Hoses for the tool run along the outside of an industrial arm, and this bracket guides them past its elbow. From the centre of a round pad on the elbow, 62 mm across, x runs up and y back along the forearm. The pad has two M6 threads at x = ±16 mm.

A hose clamp sits at x = 20, y = -62 and needs two M6 threads 60 mm apart along x. A steel outrigger, 6.35 mm thick, stands on edge near y = -129, from x = -140 to -44; it holds the hoses 215 mm out. Take a 100 N sideways pull there. Oil mist and knocks are usual. 60 a year.

One flat plate can join all three places, so it is laser-cut from 6.35 mm S235 steel, which welds readily to the outrigger; both are then powder-coated together.

The pull of 100 N at 215 mm bends the plate with 21.5 N m. Counting only 100 mm of its width, that is 21,500 / 672 = 32 MPa. The thickness also gives the clamp's two M6 screws six turns of thread, so no nuts are needed behind, where the elbow is in the way.

The outline runs from the pad to a foot for the outrigger at one lower corner, and past the clamp to a rounded nose at the top. It spans 296 x 192 mm, with its corners rounded by 6 to 20 mm so that a hose is not cut.

The outrigger's inner end sets the slope of the lower edge. The outrigger reaches y = -132.4, but with a corner at (100, -110) the plate would end at y = -128.7 at x = -44, so 3.6 mm of the outrigger would hang over the edge and its outer weld would have no room there. The outline's corner therefore lies at (100, -130), which leaves 4.7 mm beside the outrigger for the weld.

Two 6.6 mm holes, 32 mm apart, fit the pad's threads.

CAD program (CadQuery, mm):

```python
"""Elbow plate."""

import cadquery as cq

CLEAR = {3: 3.4, 4: 4.5, 5: 5.5, 6: 6.6, 8: 9, 10: 11, 12: 13.5, 16: 17.5, 20: 22}
BRACKET = 6.35
ELBOW_CLAMP = (20, -62)


def corners(x, ys):
    return [(side * x, y) for y in ys for side in (-1, 1)]


def prism(points, height):
    """A plate through corners (x, y, radius), each rounded."""
    body = cq.Workplane("XY").polyline([(x, y) for x, y, _ in points]).close().extrude(height)
    for x, y, radius in points:
        body = body.edges("|Z").edges(cq.selectors.NearestToPointSelector((x, y, height / 2))).fillet(radius)
    return body


def make_elbow_plate():
    """On the elbow's left pad; x runs up, y back along the forearm."""
    plate = prism([(-88, -70, 20), (-146, -112, 6), (-146, -142, 6), (100, -130, 12), (150, -30, 20), (150, 25, 12), (40, 50, 12), (-88, 50, 6)], BRACKET)
    return (
        plate
        .faces(">Z").workplane(origin=(*ELBOW_CLAMP, BRACKET))
        .pushPoints(corners(30, [0])).hole(6)
        .faces(">Z").workplane(origin=(0, 0, BRACKET))
        .pushPoints(corners(16, [0])).hole(CLEAR[6])
    )


result = make_elbow_plate()
```
